A palm-sized toy quadcopter needs a glossy coloured cover over its circuit boards, 200,000 a year, that stays on in a 1 m fall and comes off without tools. With z up from the floor, y toward the tail and x = 0 on the centre line, it stands at z = 20 on the 0.8 mm wall of a tray that runs from y = -35.7 to 38.4 and is 18.6 mm wide at y = -25, 29.8 at 0, 14.4 at 20 and 10.6 at 30; wires beneath rise to z = 28 between y = -19 and 16. At each end the tray has a 1.4 mm wide barb on the centre line, its crest 3.5 mm inside the end, its flat underside at z = 15.7 and its sloped top ending at z = 17.7, which points inward into a floor opening 5 mm wide that lies 2.8 to 4.85 mm inside the end.

The gloss points to ABS, injection moulded in a polished cavity. The shell is 0.95 mm thick. A sunk channel runs along the roof, and its two 1.5 mm banks work as ribs.

Two tabs drop over the barbs, each with an eye 1.8 mm wide. A tab must spring back 0.5 mm. Hung from the rim it would be only about 4.3 mm long and strained 1.5 x 0.95 x 0.5 / 4.3² = 4 %. I hang it from the roof, which gives about 9 mm and roughly 1 %. The tabs end at z = 13.6, below the tray's floor, so a fingertip can press them free. The eyes cost two slides in the mould.

Four short blades reach 1.2 mm below the rim and locate it, 0.2 mm inside the tray's wall. Three cross grooves, 0.5 mm deep, are backed by 0.4 mm beads inside, so the wall there stays near 0.85 mm.

The part in CadQuery (millimetres):

```python
"""Canopy."""

import functools
import math
import cadquery as cq

SIDE = 95
DRAFT = 0.6
SLOPE = math.tan(math.radians(DRAFT))
WALL = 0.8
PLAY = 0.2
UNDER = 15.7  # underside of the tray
SEAM = 20
ROWS = [
    (-36, 5.1, 4.4, 26.7, 1.7, 25.3),
    (-30, 7.5, 6.5, 28.2, 2.4, 27.1),
    (-25, 9.3, 8.1, 29.0, 3.1, 28.3),
    (-20, 10.9, 9.5, 29.5, 3.8, 29.2),
    (-15, 12.2, 10.7, 29.7, 4.6, 29.8),
    (-10, 13.4, 11.7, 29.7, 5.4, 30.1),
    (-5, 14.3, 12.7, 29.6, 6.1, 30.1),
    (0, 14.9, 13.3, 29.4, 6.3, 30.1),
    (5, 13.6, 12.0, 29.7, 5.7, 30.1),
    (10, 10.9, 9.3, 30.2, 4.5, 30.1),
    (15, 8.7, 7.2, 30.4, 3.3, 29.8),
    (20, 7.2, 5.9, 30.1, 2.4, 29.1),
    (25, 6.1, 5.0, 29.3, 1.8, 28.1),
    (30, 5.3, 4.5, 28.3, 1.4, 27.0),
    (35, 4.8, 4.1, 27.2, 1.1, 25.8),
    (39, 4.6, 3.9, 26.2, 1.0, 24.8),
]
BANK_W, BANK_H = 1.35, 1.5
FLOOR_CROWN, WING_CROWN = 0.02, 0.011  # rise over the square of the floor's half span and of the wing's whole span
NOSE, NOSE_LEAN = -35.7, 0.8
TAIL, TAIL_LEAN = 38.4, 1.3
END_H = 7.2  # height over which nose and tail lean
END_R = 40  # nose and tail are slightly round in plan
SHELL = 0.95  # ABS needs a wall of 0.9
GROOVE_W, GROOVE_DEPTH = 0.65, 0.5
BEAD_W, BEAD_T = 2.2, 0.4  # backs each groove inside
GROOVES = [(-16.1, 4.5, -11.6, 11.4), (-9.9, 5.4, -5.4, 12.6), (17.2, 2.9, 19.4, 6.0)]  # y and x at the floor edge, y and x at the shoulder
GUIDE_Y, GUIDE_INSET, LIP_DROP = -1, WALL + PLAY, 1.2
TAB_W, TAB_T, TAB_INSET, TAB_Z = 4.2, 0.95, 3, 13.6  # free from the roof down: 9 mm long, strained 0.9 %
EYE_W, EYE_Z, EYE_H = 1.8, UNDER - 0.1, 2.6
ENDS = ((NOSE, 1), (TAIL, -1))  # each end of the body, and the way inward from it


def symmetric(half):
    """A closed outline from its right half."""
    return [*half, *[(-x, y) for x, y in reversed(half)]]


def box(x0, x1, y0, y1, z0, z1):
    return cq.Solid.makeBox(x1 - x0, y1 - y0, z1 - z0, cq.Vector(x0, y0, z0))


def oblong(x0, x1, y0, y1):
    return [(x0, y0), (x1, y0), (x1, y1), (x0, y1)]


def flank(k):
    """How much wider than a wall is thick it measures across the craft at row k."""
    a, b = ROWS[max(k - 1, 0)], ROWS[min(k + 1, len(ROWS) - 1)]
    return math.hypot(1, (b[1] - a[1]) / (b[0] - a[0]))


@functools.cache
def seam_line(inset):
    return cq.Edge.makeSpline([cq.Vector(row[1] - inset * flank(k), row[0], 0) for k, row in enumerate(ROWS)])


def half_width(y, inset=0):
    """Half the body's width at y, that far inside the seam."""
    low, high = 0, 1
    for _ in range(30):
        middle = (low + high) / 2
        low, high = (middle, high) if seam_line(inset).positionAt(middle).y < y else (low, middle)
    return seam_line(inset).positionAt(low).x


def along_wall(y, width, profile):
    """A strip that follows the side wall at y, on both sides; the profile's points are (inset, z)."""
    middle, run = half_width(y), half_width(y + 0.5) - half_width(y - 0.5)

    def corner(inset, z, along):
        return cq.Vector(middle + run * along - inset * math.hypot(1, run), y + along, z)

    ends = [
        cq.Wire.makePolygon([corner(inset, z, way * (width / 2 + SLOPE * (z - UNDER))) for inset, z in profile], close=True)
        for way in (-1, 1)
    ]
    strip = cq.Solid.makeLoft(ends, True)
    return [strip, strip.mirror("YZ")]


def canopy_section(k, inset, drop):
    """Row k: side wall, crowned wing, bank and crowned channel floor, that far under the skin."""
    y, seam, shoulder_x, shoulder_z, floor_x, floor_z = ROWS[k]
    across = inset * flank(k)
    rim = cq.Vector(seam - across, y, SEAM - drop)
    shoulder = cq.Vector(shoulder_x - 0.85 * across, y, shoulder_z - 0.85 * inset)
    bank = cq.Vector(floor_x + BANK_W + 0.35 * inset, y, floor_z + BANK_H - 1.08 * inset)
    foot = cq.Vector(floor_x + 0.35 * inset, y, floor_z - 1.12 * inset)
    belly = cq.Vector(rim.x - 0.1 * (seam - shoulder_x), y, (rim.z + shoulder.z) / 2)
    wing = (shoulder + bank) * 0.5 + cq.Vector(0, 0, 2 * WING_CROWN * (shoulder.x - bank.x) ** 2)
    crown = cq.Vector(0, y, foot.z + 2 * FLOOR_CROWN * foot.x**2)

    def left(p):
        return cq.Vector(-p.x, p.y, p.z)

    runs = [(rim, belly, shoulder), (shoulder, wing, bank), (bank, foot)]
    runs += [(foot, crown, left(foot))] + [[left(p) for p in reversed(run)] for run in reversed(runs)] + [(left(rim), rim)]
    return cq.Wire.assembleEdges([cq.Edge.makeBezier(list(run)) for run in runs])


def end_caps(inset):
    """What lies beyond the leaning, slightly round nose and tail."""
    caps = []
    for tip, lean, way in ((NOSE, NOSE_LEAN, -1), (TAIL, TAIL_LEAN, 1)):
        face = [(way * (END_R - inset - lean * (0.3 * t + 0.7 * t * abs(t))), SEAM + END_H * t) for t in (-0.2, 0.5, 1.2)]
        cap = (
            cq.Workplane("YZ")
            .moveTo(*face[0])
            .threePointArc(face[1], face[2])
            .lineTo(way * (END_R + 5), face[2][1])
            .lineTo(way * (END_R + 5), face[0][1])
            .close()
            .revolve(40, (0, 0, 0), (0, 1, 0))
            .rotate((0, 0, 0), (0, 0, 1), -20)
            .translate((0, tip - way * END_R, 0))
        )
        caps.append(cap.val())
    return caps


def canopy_body(inset=0, drop=0):
    """The solid under the canopy's skin, that far in and reaching that far below the seam."""
    body = cq.Solid.makeLoft([canopy_section(k, inset, drop) for k in range(len(ROWS))])
    return cq.Workplane(obj=body.cut(*end_caps(inset)))


def canopy_middle(inset, drop):
    """The same without nose and tail, where the grooves lie."""
    return cq.Solid.makeLoft([canopy_section(k, inset, drop) for k in range(2, len(ROWS) - 2)])


def groove_bands(width):
    """Three upright bands across the canopy, swept back over the wings; they widen upward for draft."""
    bands = []
    for floor_y, floor_x, side_y, side_x in GROOVES:
        line = [(floor_x, floor_y), (side_x, side_y), (side_x + 4, side_y)]
        line = [(-x, y) for x, y in reversed(line)] + line
        outlines = []
        for z in (SEAM - 3, SEAM + 13):
            half = width / 2 + SLOPE * (z - SEAM - 6)
            points = [cq.Vector(x, y - half, z) for x, y in line] + [cq.Vector(x, y + half, z) for x, y in reversed(line)]
            outlines.append(cq.Wire.makePolygon(points, close=True))
        bands.append(cq.Solid.makeLoft(outlines, True))
    return cq.Workplane(obj=cq.Compound.makeCompound(bands))


def across_end(end, width, profile):
    """A strip on the centre line at the nose or tail; the profile's points are (inset, z)."""
    tip, inward = end
    return (
        cq.Workplane("YZ")
        .polyline([(tip + inward * inset, z) for inset, z in profile])
        .close()
        .extrude(width / 2, both=True)
    )


def tab_profile(front, tip):
    """A blade that hangs from the roof down to tip, that far inside the seam, with a lead-in."""
    back, top = front + TAB_T, SEAM + 12
    return [(front, tip + 0.8), (front + 0.4, tip), (back, tip), (back + SLOPE * (top - tip), top), (front - SLOPE * (top - tip), top)]


def snap_eye(end, start):
    """The opening in a snap tab that the tray's barb drops into, from that inset on."""
    return across_end(end, EYE_W, oblong(start, TAB_INSET + TAB_T + 0.3, EYE_Z, EYE_Z + EYE_H))


def canopy_tabs():
    """Side guides, end lips and two snap tabs. The tabs reach through the floor, where a fingertip presses one inward to free the canopy."""
    guide = [*tab_profile(GUIDE_INSET, SEAM - LIP_DROP)[:-1], (0.3, SEAM + 12), (0.3, SEAM), (GUIDE_INSET - SLOPE, SEAM)]
    outline = (
        cq.Workplane("XZ")
        .polyline(symmetric([(TAB_W / 2 - 0.5, TAB_Z), (TAB_W / 2, TAB_Z + 1), (TAB_W / 2 + 20 * SLOPE, TAB_Z + 21)]))
        .close()
        .extrude(SIDE / 2, both=True)
    )
    tabs = cq.Workplane()
    for end in ENDS:
        blade = across_end(end, TAB_W + 1, tab_profile(TAB_INSET, TAB_Z)).intersect(outline).cut(snap_eye(end, 0))
        tabs = tabs.union(blade).union(across_end(end, TAB_T, guide))
    for strip in along_wall(GUIDE_Y, TAB_T, guide):
        tabs = tabs.union(strip)
    return tabs.intersect(canopy_body(SHELL / 2, 0).union(box(-16, 16, NOSE, TAIL, TAB_Z, SEAM)))


def make_canopy():
    grooves = groove_bands(GROOVE_W).cut(canopy_middle(GROOVE_DEPTH, 1))
    beads = groove_bands(BEAD_W).cut(canopy_middle(SHELL + BEAD_T, 2))
    return canopy_body().cut(grooves).cut(canopy_body(SHELL, 1).cut(beads)).union(canopy_tabs())


result = make_canopy()
```
